Two angular contact bearings hold a ball screw in an aluminium seat. This part closes the seat from below and clamps their outer rings.

Heights are from the seat's lower face, on the screw's axis:
- The bearing pair is 35 mm in diameter. Its lower face lies 2 mm inside the seat, or up to 0.5 mm deeper if the pair is narrow.
- A 25 mm locknut turns inside the part.
- A 30 mm pulley hub turns just below it and ends 6 mm below the seat's face.
- The seat has four M5 threads on a 46 mm circle.
- The belt housing has a 56 mm bore, which this part centres.

The payload's thrust rests on the part: 7.5 kN at peak. A crash into the cylinder's upper stop can reach 20 kN, after which the part may be replaced. 360 a year.

All the working faces are round and share one axis, so the part is turned in one piece and then drilled. I choose C45 because the thrust bends the thin flange.

A 34.94 mm nose enters the seat and presses on the outer ring. It stands 2.8 mm above the flange where the pair leaves 2 mm, so the flange stays 0.8 mm clear of the seat. Even a pair 0.5 mm narrow is clamped. The flange's 55.94 mm rim centres the housing.

The 29 mm bore clears the locknut by 2 mm. Its lower edge has a 1.5 mm chamfer, which keeps it clear of the 30 mm hub.

The flange is 5.2 mm thick. At 7.5 kN, with 7 mm between nose and screws, its section bears 7,500 × 7 / 2π = 8.4 N·m, roughly 190 MPa through a screw hole. A 20 kN crash would dish it, as the brief allows.

The flange never seats, so the screws bend it too. At the usual 5.5 N·m, four M5 screws press with about 22 kN and would dish it at assembly. They are therefore tightened to only 2 N·m, with thread locker: 2 / (0.2 × 0.005) = 2 kN each, 8 kN in all. That keeps the rings clamped at peak thrust, with a little over 200 MPa in the flange.

The model, in OpenSCAD:

```openscad
// Bearing retainer. Z runs up from its own lower face, which lies 6 mm below the seat's lower face.

$fn = 96;

CLEAR_M5 = 5.5;
LEAD_IN = 0.5;
PLAY = 0.06;  // spigots and pilots, off the shaft
PAD_BOLTS = [for (k = [0:3]) 45 + 90 * k];
THRUST = [15, 35, 11];  // two 7202 bearings, sealed and greased for life, so that no grease reaches the belt
SHOULDER_D = 29;
RETAINER_D = 56;
RETAINER_T = 6;
RETAINER_NOSE = 2;
RETAINER_PCD = 46;
RETAINER_GAP = 0.8;  // its nose clamps the bearings before its flange can seat, even if the pair is 0.5 narrow
RETAINER_MOUTH = 1.5;  // this chamfer of its bore clears the hub of the screw's pulley
eps = 0.01;

function unit(v) = v / norm(v);

function corner(row) = [row[0] / 2, row[1]];

// Rows of [diameter, z] or [diameter, z, chamfer] that close to an outline, as [radius, z] with the chamfers cut.
function bevelled(rows) = let (n = len(rows)) [
    for (k = [0:n - 1])
        let (here = corner(rows[k]), chamfer = rows[k][2])
        if (len(rows[k]) > 2)
            each [for (j = [k + n - 1, k + 1]) here + chamfer * unit(corner(rows[j % n]) - here)]
        else
            here
];

module bolt_circle(diameter, angles) {
    for (a = angles)
        rotate(a) translate([diameter / 2, 0, 0]) children();
}

// Up the outside, then down the bore.
RETAINER_OUTSIDE = [
    [RETAINER_D - PLAY, 0, LEAD_IN],
    [RETAINER_D - PLAY, RETAINER_T - RETAINER_GAP, 0.3],
    [THRUST[1] - PLAY, RETAINER_T - RETAINER_GAP],
    [THRUST[1] - PLAY, RETAINER_T + RETAINER_NOSE, 0.3]
];
RETAINER_INSIDE = [
    [SHOULDER_D, RETAINER_T + RETAINER_NOSE, 0.3],
    [SHOULDER_D, 0, RETAINER_MOUTH]
];

module retainer() {
    difference() {
        rotate_extrude()
            polygon(bevelled(concat(RETAINER_OUTSIDE, RETAINER_INSIDE)));
        bolt_circle(RETAINER_PCD, PAD_BOLTS)
            translate([0, 0, -eps])
                cylinder(d = CLEAR_M5, h = RETAINER_T + RETAINER_NOSE + 2 * eps);
    }
}

retainer();
```
